- Softens the blow when a walking robot's toe runs into something.
- The toe's front face is flat metal, 27 mm wide and 8 mm high.
- Below it lies a 1 mm rubber pad, its front edge level with the metal face.
- The floor is 2.5 mm below the metal. The bumper must stay clear of it, because sensors under the foot measure the load.
- Light knocks at walking pace, indoors and dry.
- Four needed a year.

A flat face and light knocks need no more than a bonded strip, so this is cut from 2 mm NBR sheet. A moulded cap would need tooling for four pieces a year.

The strip is 27 mm wide, the full toe, so that a corner strikes rubber too. It is 9 mm high: 8 mm for the metal and 1 mm more to cover the front edge of the pad below, which could otherwise catch and peel. That leaves 1.5 mm to the floor, so the bumper carries none of the load that the sensors should see.

The corners have a 1 mm radius. There are no holes or screws, because a screw head in the face would meet the obstacle first.

The model, in CadQuery:

```python
"""Toe bumper."""

import cadquery as cq

FOOT_W = 27
TOE_T = 8
PAD_T = 1
BUMPER_H, BUMPER_T = TOE_T + PAD_T, 2

PAD_CORNER = 1

result = (
    cq.Workplane("XY")
    .rect(BUMPER_H, FOOT_W)
    .extrude(BUMPER_T)
    .edges("|Z")
    .fillet(PAD_CORNER)
)
```
